One of the stepping legs of a crab-like toy, 400,000 a year. A crank carries it round while a fixed pin guides it. Datum: crank pin centre, y up the leg.
- Crank pin: 4.8 mm journal, running; 6.5 mm of room between its shoulders.
- Guide pin: fixed, 3.82 mm, on the leg's centre line; its distance varies from 11 to 24 mm as the leg rocks 22° each way.
- Knee pin: 3.82 mm split end, fixed in the leg at y=33.7 mm; its barbs need an edge 5.7 mm from the entry face.
- Sole at y=-15.3 mm, on a table.
- For the crab's outline, an arm reaches about 28 mm toward -x.
- Load: 0.3 N in walking, 15 N if a child leans on the toy.

The loads are small. With 15 N on the foot and some friction, the moment at the crank hole is about 100 N·mm, or 2 MPa beside the hole in a bar 8.4 mm wide and 6 mm thick. Stiffness, feel and moulding set the sizes, so ABS will do.

The leg is parted on its middle plane and drafted both ways, with 0.5 mm rounded edges. At 6 mm it leaves 0.5 mm between the crank pin's shoulders. The crank hole is 5.05 mm, for 0.25 mm of play.

The guide slot is 4.1 mm wide and runs from 4.6 to 27 mm. At the far end of the stroke the pin's edge is at 25.9 mm, so it never strikes. The knee hole is 3.8 mm with a 0.3 mm chamfer on both sides, behind which the barbs catch.

The arm is slotted too, and solid patches above the slot and below the crank are cored to a 1.4 mm web, so they don't sink. There is one more 3.8 mm hole near the foot.

CAD program (build123d, mm):

```python
"""Left leg."""

from build123d import *

WALL = 1.2
DRAFT = 1
EDGE = 0.5  # radius of the limbs' edges
LEAD = 0.3  # lead-in chamfer
PLAY = 0.25  # running clearance, on a diameter and at each face
SOCKET = 3.8
JOURNAL = 4.8
EYELET = JOURNAL + PLAY
SLOT = 4.1  # slots and holes that run on a pin's end
THICK = 6  # of legs, links, jaws, forks and frames
BAR = 8.4  # width of legs and links
WEB = 1.4
FOOT, FOOT_HOLE, KNEE, LEG_TOP = 15.3, 11, 33.7, 38.2  # along the leg, from the crank pin
LEG_SLOT = (4.6, 27)
ARM, ARM_SLOT, ARM_BLEND = 28, (5, 25.8), 1.2


def field(x0, x1, y0, y1, radius=0, mode=Mode.ADD):
    """A rectangle between limits, in the sketch at hand."""
    with Locations(((x0 + x1) / 2, (y0 + y1) / 2)):
        if radius:
            RectangleRounded(abs(x1 - x0), abs(y1 - y0), radius, mode=mode)
        else:
            Rectangle(abs(x1 - x0), abs(y1 - y0), mode=mode)


def turned(*outline):
    """A solid of revolution about z, from (radius, z) corners."""
    with BuildPart() as solid:
        with BuildSketch(Plane.XZ):
            Polygon(*outline, align=None)
        revolve(axis=Axis.Z)
    return solid.part


def drafted(sketch, start, end, taper=DRAFT, edge=0):
    """The sketch at its full size on z = start, narrowing toward z = end, where its rim may be rounded."""
    solids, way = [], 1 if end > start else -1
    for face in sketch.faces():
        with BuildPart() as solid:
            extrude(face.moved(Pos(0, 0, start)), abs(end - start), dir=(0, 0, way))
            draft(solid.faces().filter_by(Plane.XY, reverse=True), Plane((0, 0, start), z_dir=(0, 0, way)), taper)
            if edge:
                fillet(solid.edges().group_by(Axis.Z)[-1 if way > 0 else 0], edge)
        solids += solid.solids()
    return Part(solids)


def passage(diameter, top, bottom):
    """The room of a straight hole with a lead-in at both ends."""
    r = diameter / 2
    return turned((0, top), (r + LEAD, top), (r, top - LEAD), (r, bottom + LEAD), (r + LEAD, bottom), (0, bottom))


def limb(outline):
    """A flat limb, drafted both ways from its middle plane, with rounded edges."""
    return [drafted(outline, 0, way * THICK / 2, edge=EDGE) for way in (1, -1)]


def limb_hole(diameter):
    return passage(diameter, THICK / 2, -THICK / 2)


arm_way = -1

half, core = BAR / 2, BAR / 2 - WEB
with BuildPart() as part:
    with BuildSketch() as outline:
        field(-half, half, -FOOT, LEG_TOP, 2.2)
        field(0, arm_way * ARM, -half, half, 1.2)
        fillet(outline.vertices().sort_by_distance((arm_way * half, 0))[:2], ARM_BLEND)
    add(limb(outline.sketch))
    with BuildSketch() as slots:
        with Locations((0, sum(LEG_SLOT) / 2)):
            SlotOverall(LEG_SLOT[1] - LEG_SLOT[0], SLOT, rotation=90)
        field(arm_way * ARM_SLOT[0], arm_way * ARM_SLOT[1], -SLOT / 2, SLOT / 2, 1.4)
    add([drafted(slots.sketch, 0, way * THICK, taper=-DRAFT) for way in (1, -1)], mode=Mode.SUBTRACT)
    chamfer([edge for face in part.faces().filter_by(Plane.XY) for wire in face.inner_wires() for edge in wire.edges()], LEAD)
    add(limb_hole(EYELET), mode=Mode.SUBTRACT)
    with Locations((0, -FOOT_HOLE), (0, KNEE)):
        add(limb_hole(SOCKET), mode=Mode.SUBTRACT)
    with BuildSketch() as cores:
        field(-core, core, SOCKET / 2 + WALL - FOOT_HOLE, -EYELET / 2 - WALL, EDGE)
        field(-core, core, LEG_SLOT[1] + WALL, KNEE - SOCKET / 2 - WALL, EDGE)
    add(drafted(cores.sketch, -THICK / 2, THICK / 2 - WEB), mode=Mode.SUBTRACT)

result = part.part
```
